- Joins a reduction gear to a clamping cartridge and holds the lead screw's rear bearings.
- Datum: the cartridge's rear face, 124 mm across, with an 81 mm bore and eight M6 threads, 12 mm deep, on a 110 mm circle. A spring-loaded ring in that bore must be held 6 mm ahead of the datum, where it pushes backward with 11 kN.
- Going back from the datum: clamping bearing, 52 mm, from 14 mm ahead of it to 2 mm behind; screw collar, 46 mm, from 2 to 12 mm; roller thrust bearing 42 x 11 from 12 to 23; ball bearing 47 x 12 from 31 to 43; a turning hub, 66 mm across, with its screw heads, from 48 to 79; gear body, 86 mm, from 80; gear flange face at 104, with eight M5 holes on a 96 mm circle.
- Releasing pushes the thrust bearing backward with up to 52 kN.
- Space: a cavity 134 mm wide. 40 a year.

Everything inside shares one axis, so the housing is a turned piece of 6061, 124 mm across and 110 mm long. A spigot, 6 mm long, centres it in the cartridge, and its end holds the sprung ring in place.

The release force decides the middle. The thrust bearing rests on a shoulder between 30 and 42 mm, 679 mm², which sees 77 MPa. From there 52 kN has to return to the cartridge, together with the sprung ring's 11 kN, so eight M6 screws on a 110 mm circle carry 7.9 kN each. A class 8.8 M6 is tightened to about 10 kN, so the joint stays shut. Their counterbores are 64 mm deep, which lets 50 mm screws do the work.

Behind the shoulder come the ball bearing's seat with a circlip groove, a 72 mm room for the hub, and an 86 mm bore that centres the gear. Eight M5 threads for the gear lie half a pitch away from the M6 holes.

CAD program (FreeCAD, mm):

```python
"""Gear housing. Z = 0 is the spigot's end, 6 mm ahead of the datum, and Z runs backward.

Sizes that end in _Y or _END count from a plane 213 mm ahead of the datum.
"""

import FreeCAD as App
import Part
from FreeCAD import Vector
from math import cos, radians, sin

PITCH = {4: 0.7, 5: 0.8, 6: 1, 8: 1.25, 10: 1.5, 16: 1.5, 20: 1.5, 25: 1.5, 27: 1.5}  # M16 and above are fine threads
CLEAR = {4: 4.5, 5: 5.5, 6: 6.6, 8: 9, 10: 11}
LEAD_IN = 0.5
STROKE = 12
NUT_END = 134
JOURNAL_D = 30
WEB_Y = NUT_END + STROKE
WEB_T = 15
DISC_BORE = 81
DISC_STACK = 23
DISC_SHIM = (63, 80, 1)  # DIN 988, picked from 0.2 to 1.8 to preload the measured stack by 0.4
DISC_Y = WEB_Y + WEB_T + DISC_SHIM[2]
PRESSURE_Y = DISC_Y + DISC_STACK
PRESSURE_T = 22
PRESSURE_FLOOR = 14
THRUST, BACK_THRUST, RADIAL = (30, 52, 16), (25, 42, 11), (25, 47, 12)  # 81206, 81105, 6005
THRUST_Y = PRESSURE_Y + PRESSURE_FLOOR
SCREW_COLLAR_T = 10
SCREW_COLLAR_Y = THRUST_Y + THRUST[2]
BACK_THRUST_Y = SCREW_COLLAR_Y + SCREW_COLLAR_T
HOUSING_Y, SPIGOT_L, RADIAL_Y, HOUSING_END = PRESSURE_Y + PRESSURE_T, 6, 244, 317
CARTRIDGE_END = HOUSING_Y + SPIGOT_L
HOUSING_D = 124
HOUSING_CIRCLE, HOUSING_ANGLES, HOUSING_CBORE = 110, range(0, 360, 45), (11, 64)
HOUSING_MOUTH, HOUSING_ROOM, HOUSING_ROOM_Y, CIRCLIP = 54, 72, 260, (49.5, 1.85)  # DIN 472 groove for 47
HUB_Y = 269
HUB_T = 20
GEAR_Y = HUB_Y + HUB_T
GEAR_BODY_D = 86
GEAR_STEP = 4
GEAR_CIRCLE = 96
GEAR_ANGLES = [22.5 + 45 * k for k in range(8)]
GEAR_THREAD = 14


def polar(circle, angles, z):
    return [Vector(circle / 2 * cos(radians(a)), circle / 2 * sin(radians(a)), z) for a in angles]


def chamfered(points):
    """Corners (r, z), or (r, z, c) for one that is chamfered by c."""
    corners = [Vector(p[0], 0, p[1]) for p in points]
    out = []
    for k, (r, z, *c) in enumerate(points):
        here = corners[k]
        if c:
            for n in (k - 1, k + 1):
                along = corners[n % len(corners)] - here
                out.append(here + along * (c[0] / along.Length))
        else:
            out.append(here)
    return out


def profile(points):
    corners = chamfered(points)
    return Part.Face(Part.makePolygon(corners + corners[:1]))


def blind(top, d, depth):
    return Part.makeCylinder(d / 2, depth, top - Vector(0, 0, depth))


def core(d):
    return round(d - PITCH[d] + 0.01, 1)


def tapped(top, d, depth):
    """A blind thread, drilled two pitches deeper."""
    return [blind(top, d, depth), blind(top, core(d), depth + 2 * PITCH[d])]


def counterbored(top, d, seat):
    return [blind(top, CLEAR[d], top.z), blind(top, *seat)]


def from_station(y, points):
    return [(r, z - y, *c) for r, z, *c in points]


SEAT_Y, CIRCLIP_Y, GEAR_BODY_Y = BACK_THRUST_Y + BACK_THRUST[2], RADIAL_Y + RADIAL[2], GEAR_Y + GEAR_STEP
SPIGOT_D = DISC_BORE - 0.08
HOUSING_OUTSIDE = from_station(HOUSING_Y, [(SPIGOT_D / 2, HOUSING_Y, LEAD_IN), (SPIGOT_D / 2, CARTRIDGE_END), (HOUSING_D / 2, CARTRIDGE_END, LEAD_IN), (HOUSING_D / 2, HOUSING_END, LEAD_IN)])
HOUSING_INSIDE = from_station(HOUSING_Y, [
    (GEAR_BODY_D / 2, HOUSING_END, LEAD_IN), (GEAR_BODY_D / 2, GEAR_BODY_Y - 1), (HOUSING_ROOM / 2, GEAR_BODY_Y - 1), (HOUSING_ROOM / 2, HOUSING_ROOM_Y), (RADIAL[1] / 2, HOUSING_ROOM_Y, LEAD_IN),
    (RADIAL[1] / 2, CIRCLIP_Y + CIRCLIP[1]), (CIRCLIP[0] / 2, CIRCLIP_Y + CIRCLIP[1]), (CIRCLIP[0] / 2, CIRCLIP_Y), (RADIAL[1] / 2, CIRCLIP_Y), (RADIAL[1] / 2, RADIAL_Y),
    (20, RADIAL_Y), (20, RADIAL_Y - 1), (JOURNAL_D / 2, RADIAL_Y - 1), (JOURNAL_D / 2, SEAT_Y), (BACK_THRUST[1] / 2, SEAT_Y), (BACK_THRUST[1] / 2, SEAT_Y - 5, LEAD_IN),
    (HOUSING_MOUTH / 2, SEAT_Y - 5), (HOUSING_MOUTH / 2, HOUSING_Y, LEAD_IN)])

housing = profile(HOUSING_OUTSIDE + HOUSING_INSIDE).revolve(Vector(0, 0, 0), Vector(0, 0, 1), 360)
holes = []
for top in polar(HOUSING_CIRCLE, HOUSING_ANGLES, HOUSING_END - HOUSING_Y):
    holes += counterbored(top, 6, HOUSING_CBORE)
for top in polar(GEAR_CIRCLE, GEAR_ANGLES, HOUSING_END - HOUSING_Y):
    holes += tapped(top, 5, GEAR_THREAD)
for hole in holes:
    housing = housing.cut(hole)

result = housing
Part.show(result)
```
